Design the end cap that turns the balls round at the end of a recirculating guide; 6,000 a year, two per product. Datum: guide centre line, height of the ball rows.

- 2 mm balls arrive at y ±10.25 and go back at y ±6.25.
- A 1 mm plate between cap and steel block carries the turns' inner walls, as half-round humps that stand out by 1.37 and are 1.8 high.
- Cap and plate must line up with the block, which has two 1.5 mm holes, 1.9 deep, at (±4, −1.4). The plate has 1.5 mm holes there too.
- M1.6 screws pass at (±1.8, −0.3), through a steel-backed wiper on the outer face.
- The channel outside moves at 200 mm/s: walls at y ±10.5, ceiling at +2.4. Its raceways have radius 1.06, with a root groove 1 wide whose floor is 1.5 from the ball's centre. Balls have to be lifted out of it smoothly.
- The body below lies at −3.1. Under the cap it has a pocket for the gate's vestige, 3 wide and 0.6 deep, on the centre line.

Lifting the balls smoothly is the main task. Two scoops follow the channel's raceways at a gap of 0.2, with their tips down in the root groove, outside the balls' path. The outer wall of the turn has a radius of 3.1, so a ball of radius 1 can run out to 2.1 while it arrives at 2.0. It first touches at acos(2.0 / 2.1) = 18°, a glancing angle.

The cap is acetal, for sliding on greased steel, and injection moulded. It is 4 thick, which leaves 0.9 behind the turns. The scoops start 0.6 from the inner face.

Two pegs are moulded on, 1.55 across and 2.5 long. They press through the plate and 1.5 into the block, so one part of the mould sets both the ball ways and their location. Their ends are chamfered. The outline keeps 0.25 from the channel's walls and 0.2 from the body. The gate is on the underside at y = 0, over the body's pocket, which takes a vestige of up to 0.5.

The model, in CadQuery:

```python
"""Guide cover: the cap, with the outer wall of both turns. x = 0 lies on the return guide, which is the 1 mm plate. The table is the part with the channel."""

from math import sqrt
import cadquery as cq

CHANNEL_W = 21
BALL_D = 2
RACE_Y = 10.25
TURN_R = 2
BALL_WAY_D = 2.2
ARCH_R = 0.53 * BALL_D
ARCH_SHIFT = (ARCH_R - BALL_D / 2) / sqrt(2)
GUTTER_W = 1
TABLE_GUTTER = 1.5
CAP_SCREW_Y = 1.8
CAP_SCREW_Z = -0.3
CAP_HOLE_D = 1.8
CAP_LOW, CAP_HIGH, CAP_T, RETURN_T, CAP_GAP = -2.9, 2.1, 4, 1, 0.25
PEGS = [(s * 4, -1.4) for s in (1, -1)]  # on the guide cover; they press through the return guide into the block
PEG_D = 1.5
PEG_PRESS = 0.05
PEG_IN = 1.5
SCOOP_FROM, SCOOP_GAP = 0.6, 0.2  # its tip lies in the table's grease groove, clear of the balls, which meet the turn at 18 degrees


def table_raceways(gap=0):
    """Both arches with their grease grooves, or outlines that gap inside them, from SCOOP_FROM to the cap's outer face; heights are from the ball rows."""
    r = ARCH_R - gap
    middle = RACE_Y - ARCH_SHIFT
    half_width = sqrt(r**2 - ARCH_SHIFT**2)
    plane = cq.Workplane("YZ", origin=(SCOOP_FROM, 0, 0))
    groove = (
        plane.moveTo(middle - half_width, 0)
        .threePointArc((middle, r - ARCH_SHIFT), (middle + half_width, 0))
        .threePointArc((middle, ARCH_SHIFT - r), (middle - half_width, 0))
        .close()
        .extrude(CAP_T - SCOOP_FROM)
    )
    gutter = (
        plane.moveTo(RACE_Y + (TABLE_GUTTER - gap) / 2, 0)
        .rect(TABLE_GUTTER - gap, GUTTER_W - 2 * gap)
        .extrude(CAP_T - SCOOP_FROM)
    )
    raceway = groove.union(gutter)
    return raceway.union(raceway.rotate((0, 0, 0), (1, 0, 0), 180))


TURNS = [(0, s * (RACE_Y - TURN_R), 0) for s in (1, -1)]  # centres of the two ball turns at one end


def guide_cover_blank():
    screw_holes = (
        cq.Workplane("YZ")
        .pushPoints([(CAP_SCREW_Y, CAP_SCREW_Z), (-CAP_SCREW_Y, CAP_SCREW_Z)])
        .circle(CAP_HOLE_D / 2)
        .extrude(CAP_T)
    )
    return (
        cq.Workplane("YZ")
        .moveTo(0, (CAP_LOW + CAP_HIGH) / 2)
        .rect(CHANNEL_W - 2 * CAP_GAP, CAP_HIGH - CAP_LOW)
        .extrude(CAP_T)
        .edges("|X")
        .fillet(0.4)
        .cut(screw_holes)
        .union(table_raceways(SCOOP_GAP))  # they lift the balls out of the table's raceways
    )


cover = guide_cover_blank()
for turn in TURNS:
    ball_way = cq.Solid.makeTorus(TURN_R, BALL_WAY_D / 2, cq.Vector(*turn), cq.Vector(0, 0, 1))
    cover = cover.cut(cq.Workplane(obj=ball_way))
    cover = cover.cut(cq.Workplane("XY", origin=turn).cylinder(BALL_WAY_D, TURN_R))

pegs = (
    cq.Workplane("YZ")
    .pushPoints(PEGS)
    .circle((PEG_D + PEG_PRESS) / 2)
    .extrude(-RETURN_T - PEG_IN)
)

result = cover.union(pegs).faces("<X").edges().chamfer(0.3)
```
